Please design the hub that carries an optical encoder's glass disc on a motor shaft. Datum: the end of the shaft's stub, rearward positive, mm.

- Stub: 5.98 across, free from −10.2 to 0, with an M3 thread 8 deep in its end. An M3 x 16 screw, its head behind the hub, clamps the hub at any angle.
- Two bearings, 8 x 16 x 5, with a shim between: −8.5 to 2.0. Their inner rings are bonded to the hub and need a stop behind.
- Disc: 30 outside, bore 10, 1 thick, front face at 3.2. It is centred within 0.004 under a microscope, then bonded. In front of it, parts begin at radius 8.4.
- Circuit board from 5.8 to 7.4, with an 11 hole.
- With the board fitted, the hub must be turned to zero and held from behind while the screw is tightened.

5000 r/min, 95 °C; the cover's wall is at 17.5. 100,000 a year.

Disc, bearings and stub must share one axis, so the hub is turned from 6061-T6 bar. Journal and 6 mm bore are cut in one holding, and the disc's seat with the journal held true in a collet.

The journal is 7.98 mm, which leaves a 1 mm wall round the stub and a film for the adhesive. A 10 mm shoulder stops the inner rings. Behind it a 14 mm rim, 0.9 mm thick, backs the glass and stays 1.4 mm inside the parts in front of the disc.

The disc's spigot is 9.8 mm in a 10 mm bore. That 0.2 mm is deliberate: the disc is nudged until its track runs true, not located by its hole.

The hub goes on through the board to 10 mm behind the stub. Two flats, 8 mm across, start 0.4 mm behind the board for a spanner. The screw bears on the hub's end and enters the stub by 6 mm.

The part in OpenSCAD (millimetres):

```openscad
// Encoder hub.
//
// Z runs rearward. The end of the shaft's stub is at z = 5.5 (HUB_FLOOR), so a place in the brief is z less 5.5.

$fn = 96;
eps = 0.01;

M3_CLEAR = 3.4;
PILOT_CHAMFER = 0.3;
STUB_D = 6;
ENCODER_BEARING = [8, 10.6, 16, 5];
BEARING_FROM = -3;
GLUE_PLAY = 0.02;
SHIM_T = 0.5;
CRADLE_H = 7.8;
MASK_T = 0.8;
DISC_GAP = 0.1;
HUB_FROM = -3.4;
HUB_FLOOR = 5.5;
HUB_END = 15.5;
HUB_SHOULDER_D = 10;
HUB_RIM_D = 14;
HUB_RIM_T = 0.9;
HUB_FLATS = 8;
HUB_FLATS_L = 2.2;
DISC_BORE = 10;
DISC_PLAY = 0.2;
BEARING_TO = BEARING_FROM + 2 * ENCODER_BEARING[3] + SHIM_T;
HUB_SEAT = CRADLE_H + MASK_T + DISC_GAP;

// (radius, z) from the screw's end to the open end: the disc's spigot and seat, the shoulder for the inner rings, and their journal.
function hub_profile() =
    let (
        neck = (DISC_BORE - DISC_PLAY) / 2,
        journal = (ENCODER_BEARING[0] - GLUE_PLAY) / 2,
        c = PILOT_CHAMFER,
        under = HUB_SEAT - HUB_RIM_T
    )
    [
        [neck - c, HUB_END],
        [neck, HUB_END - c],
        [neck, HUB_SEAT],
        [HUB_RIM_D / 2, HUB_SEAT],
        [HUB_RIM_D / 2, under],
        [HUB_SHOULDER_D / 2, under],
        [HUB_SHOULDER_D / 2, BEARING_TO],
        [journal, BEARING_TO],
        [journal, HUB_FROM + c],
        [journal - c, HUB_FROM]
    ];

module hub() {
    c = PILOT_CHAMFER;
    difference() {
        rotate_extrude()
            polygon(concat(hub_profile(), [
                [STUB_D / 2 + c, HUB_FROM],
                [STUB_D / 2, HUB_FROM + c],
                [STUB_D / 2, HUB_FLOOR],
                [M3_CLEAR / 2, HUB_FLOOR],
                [M3_CLEAR / 2, HUB_END]
            ]));
        for (side = [-1, 1])
            translate([0, side * (HUB_FLATS + 2) / 2, HUB_END - HUB_FLATS_L / 2 + eps / 2])
                cube([DISC_BORE, 2, HUB_FLATS_L + eps], center = true);
    }
}

hub();
```
